Cooling air enters and leaves a mobile robot through openings in its underside, next to the wheels. Each opening needs a hood that lets air through but keeps thrown water and stones out.

Datum: on the mounting face above the hood, midway between its two posts and 39 mm inboard of the floor's edge, x outboard, y along the robot.
- The openings lie within x = -23 to 28 and y = ±40.
- Two M4 tapped posts, 25 mm long, hang at x = 20, y = ±49.
- The robot's floor ends at x = 39.
- Tyres throw water from both y directions and from below; the outboard side is sheltered.
- A washable wire mat, 120 by 25 by 8, must stand in the air's way.
- Flow is 40 m³/h, at up to 100 °C on the outlet side.
- It must come off from below for cleaning, and must not hold water.
- Yearly need: 240.

Only the outboard side is safe from spray, so the hood is a tray that is shut below, behind and at both ends, and open outboard. Its mouth is 120 by 25, the size of the mat. At 40 m³/h the air passes it at 3.7 m/s.

The hot outlet rules out cheap plastics, and the place is wet. I use 2 mm 5052 aluminium, lasered, with the back and both ends bent up, then powder-coated. The corners are not welded. A 0.5 mm gap between back and ends, with the reliefs at the bends, lets water drain.

The floor rests on the posts at 25 mm, so the walls just reach the mounting face. Two 4.5 mm holes take the screws from below. Two 3 mm holes at x = 33 hold pressed-in studs, on which the mat stands, so it comes away with the hood. The mouth ends at x = 38, inside the floor's edge.

The model, in FreeCAD:

```python
"""Baffle."""

import FreeCAD as App
import Part
from FreeCAD import Vector

CLEAR = {3: 3.4, 4: 4.5, 5: 5.5, 6: 6.6}  # ISO 273, medium

DUCT_T = 2
BAFFLE_X, BAFFLE_L, BAFFLE_H, BAFFLE_GAP = (-23, 38), 120, 25, 0.5  # inside: from its back to its mouth, length, height; the gap at its corners
BAFFLE_POSTS = [(20, 49), (20, -49)]
BAFFLE_MAT_X = 33
MAT_STUD = (3, 20)
MAT_STUDS = [(BAFFLE_MAT_X, 40), (BAFFLE_MAT_X, -40)]


def folded(outer, inner, bend):
    """A bent sheet: the outer block less the inner one, both rounded at the bottom edges whose centres are at a bend."""
    blocks = []
    for block, radius in ((outer, 2 * DUCT_T), (inner, DUCT_T)):
        low = block.BoundBox.ZMin
        edges = [e for e in block.Edges if abs(e.CenterOfMass.z - low) < 1e-3 and bend(e.CenterOfMass)]
        blocks.append(block.makeFillet(radius, edges))
    return blocks[0].cut(blocks[1])


(rear, mouth), half, wall = BAFFLE_X, BAFFLE_L / 2, BAFFLE_H - DUCT_T

# the bottom with its two side walls
length = mouth - rear - DUCT_T
sides = folded(
    Part.makeBox(length, BAFFLE_L + 2 * DUCT_T, BAFFLE_H + DUCT_T, Vector(rear + DUCT_T, -half - DUCT_T, -BAFFLE_H - DUCT_T)),
    Part.makeBox(length, BAFFLE_L, BAFFLE_H, Vector(rear + DUCT_T, -half, -BAFFLE_H)),
    lambda c: abs(c.y) > half - 1,
)

# the bottom with its rear wall
width = BAFFLE_L - 2 * DUCT_T
back = folded(
    Part.makeBox(DUCT_T - rear, width, BAFFLE_H + DUCT_T, Vector(rear - DUCT_T, -width / 2, -BAFFLE_H - DUCT_T)),
    Part.makeBox(-rear, width, BAFFLE_H, Vector(rear, -width / 2, -BAFFLE_H)),
    lambda c: c.x < rear + 1,
)

# above the bends, the walls reach into the corners
corners = [Part.makeBox(DUCT_T, BAFFLE_L - 2 * BAFFLE_GAP, wall, Vector(rear - DUCT_T, -half + BAFFLE_GAP, -wall))]
for y in (half, -half - DUCT_T):
    corners.append(Part.makeBox(2 * DUCT_T, DUCT_T, wall, Vector(rear - DUCT_T, y, -wall)))

baffle = sides.multiFuse([back, *corners]).removeSplitter()

holes = [
    Part.makeCylinder(d / 2, DUCT_T + 2, Vector(x, y, -BAFFLE_H - DUCT_T - 1))
    for d, points in ((CLEAR[4], BAFFLE_POSTS), (MAT_STUD[0], MAT_STUDS))
    for x, y in points
]
baffle = baffle.cut(holes)

result = baffle
Part.show(result)
```
